One lid a year closes the flat hull of a small underwater robot at 5 m (0.05 MPa). From the hull's centre, x forward: the opening is 313 x 263 mm in a 350 x 300 mm flange that carries a 3 mm seal cord. Sixteen M4 studs stand at y = ±142 (x = ±49, ±147) and x = ±167 (y = ±40.7, ±122).

On top go three sensor turrets at (-100, ±99) and (102, 0), each with a flat foot at least 62 mm across, six M3 screws on a 42 mm circle and leads through its middle; an M10 x 1 switch at x = -117; and a 148 x 88 mm hatch pane centred at x = -28, on six M3 studs at ±67.5 and 0 by ±37.5 mm from its centre. Hands must reach through the hatch to a panel hung below on four M3 screws, ±34 by ±36 mm from the same centre. A cable loom also hangs beneath.

The pressure adds up to 4.1 kN, and a plain 5 mm plate on this opening would dish about 1.6 mm. I keep 5 mm at the rim and mill two ribs beneath, 8 mm wide, 7 mm deep and 250 mm long, which end 6.5 mm short of the opening's sides.

A pad of the same depth, 150 x 96 mm, surrounds the 112 x 52 mm hatch opening. It makes 12 mm of metal, so the M3 threads for studs and panel can be blind: 7 mm of thread, with the drill's point at about 9 mm. No stud hole can leak. The loom's clip screws into the forward rib.

Each turret gets a 32 mm hole for its leads and an O-ring groove of 52 mm inside diameter, outside its screws. The hatch has its own groove between opening and studs. Milling from 6061 plate gives ribs, pad and grooves in one piece. The face over the hull's cord stays plain, and the last cut runs along the seal.

The model, in build123d:

```python
"""Lid."""

import math
from build123d import *

PITCH = {2.5: 0.45, 3: 0.5, 4: 0.7, 5: 0.8, 10: 1, 16: 1.5}
CLEAR = {2.5: 2.9, 3: 3.4, 4: 4.5, 5: 5.5}
THREAD_DEPTH = {3: 7, 4: 10.5, 5: 12.5}  # of blind holes
GROOVE_W = 2.7
GROOVE_D = 1.5
LID_L, LID_W, LID_T, LID_R = 350, 300, 5, 12
NUT_INSET, NUT_CORNER = 8, 28
NUT_XS = [(LID_L / 2 - NUT_CORNER) * k / 3 for k in (-3, -1, 1, 3)]
NUT_YS = [round((LID_W / 2 - NUT_CORNER) * k / 3, 1) for k in (-3, -1, 1, 3)]
LID_BOLTS = [(x, s * (LID_W / 2 - NUT_INSET)) for s in (1, -1) for x in NUT_XS] + [(s * (LID_L / 2 - NUT_INSET), y) for s in (1, -1) for y in NUT_YS]
HATCH_X = -28
HATCH_R = 5
HATCH_STUDS = [(x, y) for y in (37.5, -37.5) for x in (-67.5, 0, 67.5)]
OPENING_L, OPENING_W, OPENING_R = 112, 52, 8
HATCH_SEAL_L, HATCH_SEAL_W, HATCH_SEAL_R = 122, 62, 13
PAD_L, PAD_W, PAD_T, PAD_R = 150, 96, 7, 6.5  # stiffens the lid round the hatch
LID_RIB_XS, LID_RIB_L, LID_RIB_W = (-56, 28), 250, 8
PANEL_SCREWS = [(x, y) for y in (36, -36) for x in (-34, 34)]
LOOM_CLIP_Y, LOOM_CLIP_DEPTH = -60, 7.5  # M4 in the forward rib
SWITCH_X = -117
STERN_TURRET, BOW_TURRET_X = (-100, 99), 102
TURRET_BORE = 32
TURRET_PCD = 42
FOOT_RING = 52
SIDES = (1, -1)  # port, starboard


def facing(at, out, x=None):
    """A place whose z points out of the work."""
    return Plane(origin=at, x_dir=x or ((0, 1, 0) if out[0] else (1, 0, 0)), z_dir=out).location


def circle_of(pcd, count, start=45):
    return [(pcd / 2 * math.cos(a), pcd / 2 * math.sin(a)) for a in (math.radians(start + 360 * k / count) for k in range(count))]


def drilled_depth(d, depth):
    return depth + 3 * PITCH[d]


def tap(places, d, depth):
    """Blind tapped holes: the thread, the tap drill beyond it and the drill's point."""
    core, deep = (d - PITCH[d]) / 2, drilled_depth(d, depth)
    with BuildPart(mode=Mode.PRIVATE) as hole:
        with BuildSketch(Plane.XZ):
            Polygon((0, 0), (0, -deep - 0.6 * core), (core, -deep), (core, -depth), (d / 2, -depth), (d / 2, 0), align=None)
        revolve(axis=Axis.Z)
    return [place * hole.part for place in places]


def track(length, width, radius, wide):
    """A seal groove round a rectangle."""
    with BuildSketch(mode=Mode.PRIVATE) as groove:
        RectangleRounded(length + wide, width + wide, radius + wide / 2)
        RectangleRounded(length - wide, width - wide, radius - wide / 2, mode=Mode.SUBTRACT)
    return groove.sketch


TURRETS = [(STERN_TURRET[0], s * STERN_TURRET[1]) for s in SIDES] + [(BOW_TURRET_X, 0)]
TURRET_SCREWS = circle_of(TURRET_PCD, 6, 0)
LOOM_CLIP = facing((LID_RIB_XS[1], LOOM_CLIP_Y, -PAD_T), (0, 0, -1), (0, -1, 0))


def lid_pad():
    with BuildSketch(mode=Mode.PRIVATE) as pad:
        with Locations((HATCH_X, 0)):
            RectangleRounded(PAD_L, PAD_W, HATCH_R)
        with Locations(*[(x, 0) for x in LID_RIB_XS]):
            SlotOverall(LID_RIB_L, LID_RIB_W, rotation=90)
        fillet([v for v in pad.vertices() if abs(abs(v.Y) - PAD_W / 2) < 0.01 and min(abs(v.X - x) for x in LID_RIB_XS) < LID_RIB_W], PAD_R)
    return pad.sketch


with BuildPart() as lid:
    with BuildSketch():
        RectangleRounded(LID_L, LID_W, LID_R)
    extrude(amount=LID_T)
    extrude(lid_pad(), amount=PAD_T, dir=(0, 0, -1))
    with BuildSketch(Plane.XY.offset(LID_T)):
        with Locations((HATCH_X, 0)):
            RectangleRounded(OPENING_L, OPENING_W, OPENING_R)
        with Locations(*LID_BOLTS):
            Circle(CLEAR[4] / 2)
        with Locations(*TURRETS):
            Circle(TURRET_BORE / 2)
            with Locations(*TURRET_SCREWS):
                Circle(CLEAR[3] / 2)
        with Locations((SWITCH_X, 0)):
            Circle(5)  # M10 x 1
    extrude(amount=-LID_T - PAD_T, mode=Mode.SUBTRACT)
    with BuildSketch(Plane.XY.offset(LID_T)):
        with Locations(*TURRETS):
            Circle(FOOT_RING / 2 + GROOVE_W)
            Circle(FOOT_RING / 2, mode=Mode.SUBTRACT)
        with Locations((HATCH_X, 0)):
            add(track(HATCH_SEAL_L, HATCH_SEAL_W, HATCH_SEAL_R, GROOVE_W))
    extrude(amount=-GROOVE_D, mode=Mode.SUBTRACT)
    add(tap([Pos(HATCH_X + x, y, LID_T) for x, y in HATCH_STUDS], 3, THREAD_DEPTH[3]), mode=Mode.SUBTRACT)
    add(tap([facing((HATCH_X + x, y, -PAD_T), (0, 0, -1)) for x, y in PANEL_SCREWS], 3, THREAD_DEPTH[3]), mode=Mode.SUBTRACT)
    add(tap([LOOM_CLIP], 4, LOOM_CLIP_DEPTH), mode=Mode.SUBTRACT)

result = lid.part
```
